Needed: the sliding block between a steered bogie's rocking beam and its springs, 200 a year. Datum: the rocker pin's axis (along x) where it meets the vertical steering axis; z up.

- Rocker pin: 8 mm, in two bushes 10 mm outside and 12 long, one each side of the beam.
- Beam: 6 mm thick, runs along y, rocks ±7.5° and must stop there. Its top slopes 7.5° each way from z 4; a lug of 7 mm radius surrounds the pin.
- Four fixed guide posts, 8 mm, at x ±11, y ±20; bushes 10 mm outside, 15 long.
- Four springs, 12 mm outside, 25 long as fitted, at x ±10.5, y ±33; upper ends at z 20.5.
- Yoke face above: z 19.5. Travel: 5 up, 2.5 down. Two 10 mm buffers at x ±11, y 0 end the rise.
- Room: 38 across, 88 along.
- Loads: 850 N on the ramp, 4.6 kN once on the buffers, 68 N m steering torque from posts to beam.

Everything crosses in one small block, so it is milled from 7075-T6, 35 x 82 x 15 mm.

A channel 6.1 mm wide runs the full length and steers the beam: at 68 N m the beam presses its ends with about 68 / 0.055 = 1.2 kN. The channel's roof lies at z 4, so a sloping shoulder of the beam lands flat on it at 7.5°. A slot through the roof lets the pin's lug pass.

The cheeks are 14.4 mm wide and hold the 12 mm bushes. At 4.6 kN the pin loads these with 4,600 / (2 x 8 x 12) = 24 MPa, and the buffers stand straight above them.

Only 11.5 mm is free between block and yoke, so the springs sink into pockets 12.5 deep. That leaves walls of 0.8 mm outside and 1.25 toward the channel, which is the price of the narrow room.

CAD program (FreeCAD, mm):

```python
"""Spring seat. Slides on the guide posts, and has a bush for the rocker pin in each cheek. Its channel steers the beam, and its roof stops it.

Here z is from the ground, so the rocker pin's axis, the brief's datum, lies at z = 56.
"""

import FreeCAD as App
import Part
from FreeCAD import Vector

BEAM_T = 6
PIVOT_Z = 56
PIVOT_BUSH = (10, 12)
SEAT, SEAT_Z, SEAT_R, CHANNEL_W, CHANNEL_Z, LUG_SLOT = (35, 82, 15), 49, 3, BEAM_T + 0.1, 60, 28
GUIDE_PITCH = (22, 40)
GUIDE_BUSH = 10
SPRING_PITCH = (21, 66)
SPRING_D = 12
SPRING_Z = 51.5
SPRING_POCKET = SPRING_D + 0.4
DOWN = Vector(0, 0, -1)
PLUS_X = Vector(1, 0, 0)


def bores(points, along, d, depth):
    """Round holes of that depth, from each point along a direction."""
    return [Part.makeCylinder(d / 2, depth, Vector(*p), along) for p in points]


def grid(pitch):
    """Four points about the origin, that far apart in x and y."""
    return [(a * pitch[0] / 2, b * pitch[1] / 2) for a in (-1, 1) for b in (-1, 1)]


def at_z(points, z):
    return [(x, y, z) for x, y in points]


def slot(length, width, z, height):
    """An upright slot along y, of that overall length, with round ends."""
    r = width / 2
    y = length / 2 - r
    a, b, c, d = Vector(r, -y, z), Vector(r, y, z), Vector(-r, y, z), Vector(-r, -y, z)
    outline = Part.Wire([
        Part.LineSegment(a, b).toShape(),
        Part.Arc(b, Vector(0, y + r, z), c).toShape(),
        Part.LineSegment(c, d).toShape(),
        Part.Arc(d, Vector(0, -y - r, z), a).toShape(),
    ])
    return Part.Face(outline).extrude(Vector(0, 0, height))


# the two rocker bushes are reamed in line to a slip fit on the pin after they are pressed in
top = SEAT_Z + SEAT[2]
part = Part.makeBox(*SEAT, Vector(-SEAT[0] / 2, -SEAT[1] / 2, SEAT_Z))
part = part.makeFillet(SEAT_R, [e for e in part.Edges if abs(e.Length - SEAT[2]) < 1e-6])
part = part.cut(bores(at_z(grid(GUIDE_PITCH), top), DOWN, GUIDE_BUSH, SEAT[2]))
part = part.cut(slot(LUG_SLOT, CHANNEL_W, SEAT_Z, SEAT[2]))
part = part.cut(Part.makeBox(CHANNEL_W, SEAT[1], SEAT[2], Vector(-CHANNEL_W / 2, -SEAT[1] / 2, CHANNEL_Z - SEAT[2])))
part = part.removeSplitter()
part = part.cut(bores(at_z(grid(SPRING_PITCH), top), DOWN, SPRING_POCKET, top - SPRING_Z))
part = part.cut(bores([(-SEAT[0] / 2, 0, PIVOT_Z)], PLUS_X, PIVOT_BUSH[0], SEAT[0]))

result = part.removeSplitter()
Part.show(result)
```
